- Middle housing of a 300 W servo motor: holds the wound stator, joins the two end housings and sheds about 40 W without a fan. 6,000 a year.
- Datum: front end face and shaft axis. Depths run rearward.
- Stator stack: steel, 66.09 mm across, 50 long, rear end at 71. A notch 3.2 wide and 1.2 deep runs along its top. Torque 2.9 N m; up to 80 K warmer than the shop.
- Front housing: socket 70 across, 3.5 deep. Rear bracket at 94: spigot 64.96 across, 3 high. Each has four M4 screws on an 80 circle, 58° from the horizontal.
- Cable block on top, centred at 80: M3 screws 11.5 to the right (seen from the rear), 7.25 ahead and behind, and one 11.5 to the left, 7.25 ahead. An 11 mm cable hole lies 2.5 to the left.
- Nameplate: glued on top, centred at 39, 24.5 long and 30 wide.
- Keys must pass to mounting screws on a 90 circle at 45°.
- Stay within 76 square. Coolant splashes.

The outside is the same all along, so I cut 6063 extrusion to length and bore it; a casting would need draft. Scooped corners let the keys pass. Grooves up to 3.3 mm deep enlarge both sides and the underside, and leave over 3 mm to the stator bore. The top stays flat for the cable block.

The bore is 66 mm, so the stack is shrunk in with 0.09 mm of interference. At 80 K the aluminium outgrows the steel by 11×10⁻⁶ × 66 × 80 = 0.06 mm. The 0.03 mm left presses the thinnest wall on with 70,000 × 0.03/66 × 3.6/33 = 3.5 N/mm², or about 2.5 as the stack gives too. At a friction of 0.1 that still holds 2.5 × π × 66 × 50 × 0.1 × 0.033 = 85 N m, but a bore 0.03 mm over size would leave no grip. A tapped M3 hole on top therefore takes a set screw that stands in the stack's notch: 2.9/0.033 = 88 N. The nameplate is glued over this hole and keeps coolant out.

Behind the stack the bore narrows to 65 mm. That step stops the stack at 71, and the same bore takes the bracket's spigot. A 69.96 mm spigot at the front centres the front housing. The M4 holes are threaded 11 mm deep at both ends. The seats stay unpainted.

CAD program (CadQuery, mm):

```python
"""Frame: the middle housing.

z = 0 is its front end face, z points to the rear and y is up. Sizes that end in _AT are depths behind
the motor's mounting face, which lies FRONT_L = 47 ahead of that end face.
"""

import math
import cadquery as cq

SQUARE = 76
FLANGE_CORNER_D = 100
LEAD_IN, FIT_PLAY = 0.5, 0.04  # entry chamfers, play of spigots
PITCH = {2: 0.4, 2.5: 0.45, 3: 0.5, 4: 0.7}
TIE_PCD, TIE_ANGLE = 80, 58
FRONT_L = 47
SPIGOT_D, SPIGOT_H = 70, 3
FRAME_L, SCOOP, SCOOP_R = 94, 26, 10
GROOVES = [(0, 3.6, 1.3), (5.2, 3.5, 1.7), (10.4, 3.5, 2.3), (16, 4.2, 3.3), (22, 4.4, 3.3)]  # offset, width, depth
UNDER_GROOVES = 3  # the underside has only the inner ones
FRAME_REAR_D, TIE_THREAD = 65, (4, 11)
BLOCK_SCREW = (7.25, 11.5)
BLOCK_AT = {"power": 127}
LEAD_HOLE_D = 11
LEAD_HOLE_Y = 2.5
NAMEPLATE_AT = 86
STATOR_AT = 68
STATOR_D = 66
SHEETS = 100
SHEET_T = 0.5
STACK_L = SHEETS * SHEET_T
STATOR_SCREW = (3, 6)


def polar(r, angle):
    return r * math.cos(math.radians(angle)), r * math.sin(math.radians(angle))


def pair(point):
    return [(-point[0], point[1]), point]


def corners(point):
    return pair(point) + pair((point[0], -point[1]))[::-1]


def slope(run, angle):
    return run * math.tan(math.radians(angle))


TIE_HOLES = corners(polar(TIE_PCD / 2, TIE_ANGLE))
BLOCK_HOLES = [*pair((BLOCK_SCREW[0], -BLOCK_SCREW[1])), BLOCK_SCREW]


def turned(points):
    """A solid of revolution about Z, through corners (radius, z)."""
    return cq.Workplane("XZ").polyline(points).close().revolve(360, (0, 0, 0), (0, 1, 0))


def drill_depth(thread):
    return thread[1] + 3 * PITCH[thread[0]]


def tapped(thread):
    """A blind tapped hole from z = 0 downward: the thread, and the drilled hole under it."""
    d, depth = thread
    r, deep = (d - PITCH[d]) / 2, drill_depth(thread)
    return turned([(0, 0), (d / 2, 0), (d / 2, -depth), (r, -depth), (r, -deep), (0, -deep - slope(r, 20))])


def bored(profile):
    """What a boring bar takes out inside a profile."""
    return turned([(0, profile[0][1]), *profile, (0, profile[-1][1])])


def bar(width, height):
    """A rectangular bar over the full length of the frame, with its spigot."""
    return cq.Workplane("XY", origin=(0, 0, -SPIGOT_H)).rect(width, height).extrude(FRAME_L + SPIGOT_H)


def scooped_square(corner_r=0.6):
    """Body of the frame: the scoops let a key reach the mounting bolts."""
    square = bar(SQUARE, SQUARE)
    scoop = bar(30, 30).edges("|Z").fillet(SCOOP_R)
    for x, y in corners((SCOOP + 15, SCOOP + 15)):
        square = square.cut(scoop.translate((x, y, 0)))
    return (
        square.edges("|Z")
        .filter(lambda e: max(abs(e.Center().x), abs(e.Center().y)) > SQUARE / 2 - 0.01)
        .fillet(corner_r)
    )


def is_tip(edge):
    x, y = edge.Center().x, edge.Center().y
    return max(abs(x), -y) > SQUARE / 2 - 0.01 and min(abs(x), abs(y)) < SCOOP - 1


def grooved_body():
    body = scooped_square()
    for turn, grooves in ((0, GROOVES), (180, GROOVES), (270, GROOVES[:UNDER_GROOVES])):
        for offset, width, depth in grooves:
            groove = bar(8, width).edges("|Z").fillet(min(depth - 0.5, 1.6))
            for side in {offset, -offset}:
                body = body.cut(
                    groove.translate((SQUARE / 2 - depth + 4, side, 0)).rotate((0, 0, 0), (0, 0, 1), turn)
                )
    return body.edges("|Z").filter(is_tip).fillet(0.45)


STATOR_STOP = STATOR_AT + STACK_L - FRONT_L
FRAME_SPIGOT = [((SPIGOT_D - FIT_PLAY) / 2 - LEAD_IN, -SPIGOT_H), ((SPIGOT_D - FIT_PLAY) / 2, LEAD_IN - SPIGOT_H), ((SPIGOT_D - FIT_PLAY) / 2, 0), (FLANGE_CORNER_D / 2 - 2, 0)]
FRAME_BORE = [(STATOR_D / 2 + LEAD_IN, -SPIGOT_H), (STATOR_D / 2, LEAD_IN - SPIGOT_H), (STATOR_D / 2, STATOR_STOP - 2), (STATOR_D / 2 + 0.25, STATOR_STOP - 1),
              (STATOR_D / 2 + 0.25, STATOR_STOP), (FRAME_REAR_D / 2, STATOR_STOP), (FRAME_REAR_D / 2, FRAME_L - LEAD_IN), (FRAME_REAR_D / 2 + LEAD_IN, FRAME_L)]

frame = (
    grooved_body()
    .cut(turned([*FRAME_SPIGOT, (FRAME_SPIGOT[-1][0], -SPIGOT_H)]))
    .cut(bored(FRAME_BORE))
)

rear_hole = tapped(TIE_THREAD)
front_hole = rear_hole.rotate((0, 0, 0), (0, 1, 0), 180)
for x, y in TIE_HOLES:
    frame = frame.cut(front_hole.translate((x, y, 0))).cut(rear_hole.translate((x, y, FRAME_L)))

# seat of the power cable block on the top face, x to the front
seat = cq.Plane(origin=(0, SQUARE / 2, BLOCK_AT["power"] - FRONT_L), xDir=(0, 0, -1), normal=(0, 1, 0))
frame = (
    frame.copyWorkplane(cq.Workplane(seat))
    .pushPoints(BLOCK_HOLES)
    .hole(3, 9)
    .pushPoints([(0, LEAD_HOLE_Y)])
    .hole(LEAD_HOLE_D, 7)
    .pushPoints([(BLOCK_AT["power"] - NAMEPLATE_AT, 0)])
    .hole(STATOR_SCREW[0], 7)
)

result = frame
```
